We need the floor that joins a spraying robot's slew drive to its two frame rails. Datum: slew axis, x to the rear, z = 0 on the rails' tops. The rails are 100 x 150 x 6 mm tubes at y = ±250, from x = -260 rearward. The drive stands on a 10 mm high seat ring, 420 mm across with a 270 mm bore, and takes sixteen M16 bolts on a 365 mm circle. An encoder sits on the axis with two M8 screws at x = ±46; its leads come from below.

Side walls run from x = -380 to 380, with their inner faces at y = ±532. The oil tank stands behind them, as far as x = 780; its feet take M10 bolts at x = 450 and 710, y = ±470, and its drain is at x = 580, y = 0. Rear leg supports, 15 mm thick, stand over the rails' centres from x = 808 to 1102, each pulled up with as much as 52 kN. The deck begins at x = 1105. Tilting moment is 20 kN m. Wet site; 60 a year.

One 15 mm S355 plate, laser-cut and then drilled in a jig, does all of this without joints. From x = -380 to 780 it is 1064 mm wide: it fills the space between the side walls, and carries the tank behind them.

Behind that it runs on as two tongues, 100 mm wide, along the rails to x = 1102. They are there for the leg supports, which stand midway between a rail's webs. With 52 kN on a 94 mm span, a 294 mm length of 15 mm plate bends at about 111 MPa. The rail's own 6 mm wall would see nearly 700 MPa. Radii of 25 mm ease the tongues' roots.

The tilting moment pulls the most loaded drive bolt with 4 x 20 kN m / (16 x 0.365 m) = 13.7 kN, which is little for M16. Two 70 mm holes inside the seat ring drain it and let the encoder's leads up. A 280 x 340 mm window with 40 mm corners gives access to the tank's drain.

The model, in CadQuery:

```python
"""Slew bed."""

import cadquery as cq

CLEAR = {3: 3.4, 6: 6.6, 8: 9, 10: 11, 12: 13.5, 16: 17.5, 20: 22}  # ISO 273, medium
HALF_WIDTH = 540
RAIL_W = 100
RAIL_Y = 250
RAIL_OUT = RAIL_Y + RAIL_W / 2
HEAVY_T = 15
WALL_T = 8
BOX_HALF = 380
FLOOR_REAR = 780
BOX_INSIDE = HALF_WIDTH - WALL_T
DECK_FRONT = 1105
TONGUE_END, TONGUE_ROOT_R = DECK_FRONT - 3, 25  # the bed runs on along each rail, and spreads the rear legs' load to both of its webs
SLEW_FOOT_PCD = 365
SLEW_BOLTS = 16
ENCODER_SCREWS = [(-46, 0), (46, 0)]
BED_WAYS = [(0, -100), (0, 100)]
TANK_FRONT = BOX_HALF
TANK_REAR = 780
TANK_FOOT_Y = 470
TANK_BOLT_X = (450, 710)
TANK_BOLTS = [(x, s * TANK_FOOT_Y) for x in TANK_BOLT_X for s in (-1, 1)]
TANK_X = (TANK_FRONT + TANK_REAR) / 2

inside = RAIL_OUT - RAIL_W
half = [(FLOOR_REAR, inside), (TONGUE_END, inside), (TONGUE_END, RAIL_OUT), (FLOOR_REAR, RAIL_OUT), (FLOOR_REAR, BOX_INSIDE), (-BOX_HALF, BOX_INSIDE)]
tongue_roots = cq.selectors.BoxSelector((FLOOR_REAR - 1, -RAIL_OUT - 1, -1), (FLOOR_REAR + 1, RAIL_OUT + 1, HEAVY_T + 1))
tank_window = cq.Sketch().rect(280, 340).vertices().fillet(40)

bed = (
    cq.Workplane("XY")
    .polyline([*half, *((x, -y) for x, y in reversed(half))])
    .close()
    .extrude(HEAVY_T)
    .edges("|Z")
    .edges(tongue_roots)
    .fillet(TONGUE_ROOT_R)
)
bed = bed.pushPoints(BED_WAYS).circle(35).cutThruAll()  # drains, and the encoder's cables
bed = bed.pushPoints([(TANK_X, 0)]).placeSketch(tank_window).cutThruAll()  # reaches the tank's drain
bed = bed.polarArray(SLEW_FOOT_PCD / 2, 0, 360, SLEW_BOLTS).circle(CLEAR[16] / 2).cutThruAll()
bed = bed.pushPoints(TANK_BOLTS).circle(CLEAR[10] / 2).cutThruAll()
bed = bed.pushPoints(ENCODER_SCREWS).circle(8 / 2).cutThruAll()

result = bed
```
